- Folding saw in a pocket tool's handle, for wood and plastic; cuts on the pull. 30,000 a year.
- Datum: pivot axis, rear face z = 0, open saw along +y.
- Pivot: 5.97 mm pin. The saw swings 180 degrees.
- Open, it stops on the end of the handle's wall at y = 2.8, x 6.7 to 7.9.
- A lock leaf 0.8 mm thick lies behind it, with its end at y = -1, x -9 to -5.15. It springs toward +z behind the open saw's tang and must wedge there without play.
- 30 N on the back of the tip must not fold it.
- Folded, in the saw's own axes: the handle's wall is at x = -6.7, a neighbour's edge at x = 7.8, other blades at z = 2.1, and a hub fills the space beyond y = 68.5 for x over 2.5.
- A fingernail opens it from the side x over 0.4, between y 33 and 50.
- Toothed length at least 40 mm. Wet use.

With 2.1 mm of depth to share with passing blades, the saw is 1.8 mm thick. It is blanked from 420 stainless, hardened to 52 HRC and ground at bore, teeth, back and lock ramp.

Eighteen teeth at 2.6 mm pitch give 47 mm of cut. They are bevelled 60 degrees from left and right in turn. The back is ground 2 degrees on each side, down to 1.2 mm at the spine, while the teeth keep the full 1.8, so the blade runs free in its kerf without set teeth.

The tip slopes from y = 72 at the teeth to 64 at the spine, which clears the hub when folded.

A shoulder at y = 2.8 meets the wall's end. Opposite it the tang has a step ground to an 81 degree ramp, on which the lock leaf wedges and takes up play. 30 N at the tip puts about 370 N on it. A bump at y = 12 rests on the wall when folded and keeps the teeth 2.5 mm off it. The nail slot is 12 x 2.6 mm.

The part in CadQuery (millimetres):

```python
"""Saw."""

from math import radians, sin, tan
import cadquery as cq

WEB_IN = 6.7  # pivot to the inside of a web
TOP_STOP = 2.8
BORE = 6.0
LAND = 0.04  # what grinding leaves of a cutting edge
SAW_T = 1.8
LOCK_X = (-9.0, -5.15)
LOCK_TIP = -1.0
LOCK_DEPTH = 0.5
LOCK_RAMP = 81
SPINE_X = 7.6
EDGE_X = -4.2
BLADE_L = 72
HEEL_Y = 22
TOOL_R, TOOL_CORNER, KICK_Y = 4.8, -6.4, 12  # the kick rests on the web when the tool is folded
NAIL_SLOT_AT, NAIL_SLOT = (3.8, 42), (12, 2.6)
SAW_TEETH, SAW_PITCH, SAW_DEPTH, SAW_BEVEL = 18, 2.6, 1.8, 60  # the teeth cut on the pull, and are ground from left and right in turn
SAW_BACK_T, SAW_TAPER = 1.2, 2  # the back is ground thinner on both sides, and runs free in the kerf


def plate(corners, thickness):
    """A flat plate; a corner's third number is its radius, and the first corner is sharp."""
    profile = cq.Workplane("XY").moveTo(*corners[0])
    for before, corner, after in zip(corners, corners[1:], [*corners[2:], corners[0]]):
        if len(corner) == 2:
            profile = profile.lineTo(*corner)
            continue
        point, radius = cq.Vector(*corner[:2]), corner[2]
        back = (cq.Vector(*before[:2]) - point).normalized()
        ahead = (cq.Vector(*after[:2]) - point).normalized()
        half = back.getAngle(ahead) / 2
        start = point + back * (radius / tan(half))
        middle = point + (back + ahead).normalized() * (radius / sin(half) - radius)
        end = point + ahead * (radius / tan(half))
        profile = profile.lineTo(start.x, start.y).threePointArc((middle.x, middle.y), (end.x, end.y))
    return profile.close().extrude(thickness)


def bevel(edge, z, angle, reach=10):
    """What the wheel takes off along an edge; the metal lies on its left and rises from z."""
    start, end = (cq.Vector(*p, z) for p in edge)
    way = (end - start).normalized()
    slope = tan(radians(angle))
    return (
        cq.Workplane(cq.Plane(origin=start, xDir=cq.Vector(0, 0, 1).cross(way), normal=way))
        .polyline([(-1, -slope), (reach, reach * slope), (-1, reach * slope)])
        .close()
        .extrude((end - start).Length)
    )


def lock_ramp(thickness):
    """The bevel on a tang, on which the lock's leaf wedges."""
    y = LOCK_TIP - (thickness - LOCK_DEPTH) / tan(radians(LOCK_RAMP))
    return [(TOOL_CORNER - 1, y), (LOCK_X[1] + 0.15, y)], thickness, -LOCK_RAMP


def tool_blank(blade, thickness, slot_at=NAIL_SLOT_AT, slot=NAIL_SLOT):
    """A folding tool: heel, tang with the step for its lock, kick, the blade's own corners, and a nail slot."""
    ((_, step), _), *_ = lock_ramp(thickness)
    blank = plate([(SPINE_X, TOP_STOP), (TOOL_R, TOP_STOP, 1), (TOOL_R, -TOOL_R, TOOL_R), (-TOOL_R, -TOOL_R, 3.2), (-TOOL_R, step, 0.25), (TOOL_CORNER, step),
                   (-WEB_IN, KICK_Y - 2, 2), (-WEB_IN, KICK_Y + 2, 2), (EDGE_X, HEEL_Y, 1), *blade], thickness)
    return blank.cut(cq.Workplane("XY").pushPoints([slot_at]).slot2D(*slot, angle=90).extrude(thickness))


def saw_teeth(share=1):
    """Each tooth's back, from its point to the gullet or a share of the way."""
    return [[(EDGE_X + s * SAW_DEPTH, HEEL_Y + 1 + (k + 0.85 * s) * SAW_PITCH) for s in (0, share)] for k in range(SAW_TEETH)]


def saw_blank():
    return tool_blank([*sum(saw_teeth(), []), (EDGE_X, HEEL_Y + 1 + SAW_TEETH * SAW_PITCH), (-2, BLADE_L, 2), (SPINE_X, BLADE_L - 8, 8)], SAW_T)


SPINE = [(SPINE_X, HEEL_Y + 0.5), (SPINE_X, BLADE_L + 1)]
SAW_TAPERS = [(SPINE, (SAW_T + side * SAW_BACK_T) / 2, side * SAW_TAPER) for side in (1, -1)]
SAW_BEVELS = [(back[::-1], SAW_T / 2 - side * (SAW_T / 2 - LAND), side * SAW_BEVEL) for back, side in zip(saw_teeth(0.7), (1, -1) * SAW_TEETH)]

tool = saw_blank().cut(cq.Workplane("XY").circle(BORE / 2).extrude(SAW_T))
for edge in [*SAW_TAPERS, *SAW_BEVELS, lock_ramp(SAW_T)]:
    tool = tool.cut(bevel(*edge))

result = tool
```
